Job: hold the upper eye of a small spring-and-damper unit under the steel deck of a mobile robot.

Interfaces, in mm from the deck's underside and the eye's axis:
- The axis is level and 12 below the deck.
- The eye turns on a shoulder screw with a shoulder 6 in diameter and 10 long. Its M5 thread, 9.5 long, screws into this part, whose face stops the shoulder.
- The deck has two 5.5 holes, 18 apart, in line across the eye's axis and even about it. They lie 6 behind the face that the shoulder meets.
- The damper's spring seat, 20 in diameter, begins 13 below the axis and reaches under this part.
- A pillar stands 22 from the axis toward the robot's front.

Load: up to 400 N along the damper, nearly upright, many small strokes. Needed: 4,000 a year.

A short length of flat aluminium bar does this with saw cuts and three threads, so it needs no tool and no bending.

The bar is 12 mm thick. That takes the whole 9.5 mm of the shoulder screw's thread and puts the deck screws in the middle of the thickness. It is 30 mm wide, which leaves 6 mm beside each M5 hole's centre and stays 7 mm from the pillar.

I saw it 20 mm long. It then ends 8 mm below the eye's axis and stays clear of the spring seat at 13.

The damper acts 5 mm outside the face. When it pulls, the block tries to tip about its far edge: 400 N × 17 / 6 = 1.1 kN, shared by two M5 screws. Their threads are 12 mm deep and pass on either side of the cross hole. The block is tumbled after drilling and tapping.

CAD program (CadQuery, mm):

```python
"""Strut hanger, drawn upside down: the end that meets the deck's underside lies on z = 0, and z counts downward from there."""

import cadquery as cq

END_TAP = {4: (3.3, 9, 12), 5: (4.2, 12, 15), 6: (5, 15, 19)}  # tap drill, depth of thread and of hole
SIDES = (-1, 1)
STRUT_HEAD = (-143, 193)
BLOCK_T = 12
BLOCK_W = 30
BLOCK_PITCH = 18
HANGER_H = 20
DECK_Z = 205

HANGER_PIN_Z = DECK_Z - STRUT_HEAD[1]


def bar_block(high):
    """A length of flat bar with two tapped holes in the end that it stands on."""
    d = 5
    core, thread, hole = END_TAP[d]
    mouths = [(0, s * BLOCK_PITCH / 2) for s in SIDES]
    return (
        cq.Workplane("XY")
        .box(BLOCK_T, BLOCK_W, high, centered=(True, True, False))
        .cut(cq.Workplane("XY").pushPoints(mouths).circle(d / 2).extrude(thread))
        .cut(cq.Workplane("XY").pushPoints(mouths).circle(core / 2).extrude(hole))
    )


pin_hole = cq.Workplane("YZ").moveTo(0, HANGER_PIN_Z).circle(5 / 2).extrude(BLOCK_T, both=True)
hanger = bar_block(HANGER_H).cut(pin_hole)

result = hanger
```
